This is the rear cross member of a counter machine's welded base frame; we need 120 a year. Datum: mid-length, the rear panels' plane, and the bottom cover's upper face.

- Its ends meet a hoop's inner faces at ±244.5 mm.
- Two 40 × 40 legs stand on it at ±115, centred 20 forward. Each brings 135 N and a forward tipping moment of 35 N·m.
- Foot bosses, 19.7 in diameter, pass up through it at ±218, 20 forward.
- A drive bed lies on top at height 30, pulled down by M6 screws at −200 and −160. An electrical plate takes an M4 screw at 0. All are 20 forward.
- M4 screws hold the bottom cover at ±150, 20 forward, and the rear panels at ±60 and ±180, at height 15.
- An 80 mm wide post stands against its rear face.

Side rails join its front at ±200. Inside the covers, but damp.

The tipping legs twist this member, so it has to be a closed section. I take 40 × 30 × 3 box tube in stainless 304, sawn square to 489 mm. The legs then stand on its full width, and its height fills the space between bottom cover and bed. At 35 N·m the shear is 35,000 / (2 × 37 × 27 × 3) = 6 MPa.

The foot holes are 20 mm and go through both walls, so each boss is held at top and bottom. M4 threads are tapped straight into the 3 mm wall, which gives four turns. M6 would get only three, and those screws hold a drive, so their two holes are 9 mm for rivet nuts. All holes are drilled in a jig before welding.

CAD program (CadQuery, mm):

```python
"""Rear tube, drawn where it sits in the machine: the brief's datum lies at (0, 475, 62), with y to the rear and z up."""

import cadquery as cq

SIDES = (-1, 1)
RIVET_NUT_D = 9

BASE_R = 250
BASE_BACK = 475
SHELL_T = 1.5
SHELL_IN = BASE_R - SHELL_T
FRAME_Z, TUBE_W, TUBE_H, TUBE_T, TUBE_R = 62, 40, 30, 3, 4  # tube frame
FRAME_TOP = FRAME_Z + TUBE_H
HOOP_T = 4
FRAME_HALF = SHELL_IN - HOOP_T
REAR_TUBE_Y = 455
FOOT_X = 218
BOSS_D = 20
BOTTOM_SCREWS = [(s * 150, 0) for s in SIDES]
PANEL_HOLES = ((60, 77), (180, 77))
PANEL_SCREWS = [(s * x, z) for s in SIDES for x, z in PANEL_HOLES]
BED_SCREWS = [(-200, 0), (-160, 0)]
PLATE_SCREWS = [(0, 0)]


def cross_tube(y, half):
    centre = (0, y, FRAME_Z + TUBE_H / 2)
    outer = cq.Workplane("XY", origin=centre).box(2 * half, TUBE_W, TUBE_H).edges("|X").fillet(TUBE_R)
    inner = (
        cq.Workplane("XY", origin=centre)
        .box(2 * half, TUBE_W - 2 * TUBE_T, TUBE_H - 2 * TUBE_T)
        .edges("|X")
        .fillet(TUBE_R - TUBE_T)
    )
    return outer.cut(inner)


def drill(plane, origin, places, d, depth):
    """Holes that run from the workplane to depth along its normal."""
    return cq.Workplane(plane, origin=origin).pushPoints(places).circle(d / 2).extrude(depth)


top = (0, REAR_TUBE_Y, FRAME_TOP)
bottom = (0, REAR_TUBE_Y, FRAME_Z)

result = (
    cross_tube(REAR_TUBE_Y, FRAME_HALF)
    .cut(drill("XY", top, BED_SCREWS, RIVET_NUT_D, -(TUBE_T + 1)))
    .cut(drill("XY", bottom, BOTTOM_SCREWS, 4, TUBE_T + 1))
    .cut(drill("XY", top, [(s * FOOT_X, 0) for s in SIDES], BOSS_D, -(TUBE_H + 1)))
    .cut(drill("XY", top, PLATE_SCREWS, 4, -(TUBE_T + 1)))
    .cut(drill("XZ", (0, BASE_BACK, 0), PANEL_SCREWS, 4, TUBE_T + 1))
)
```
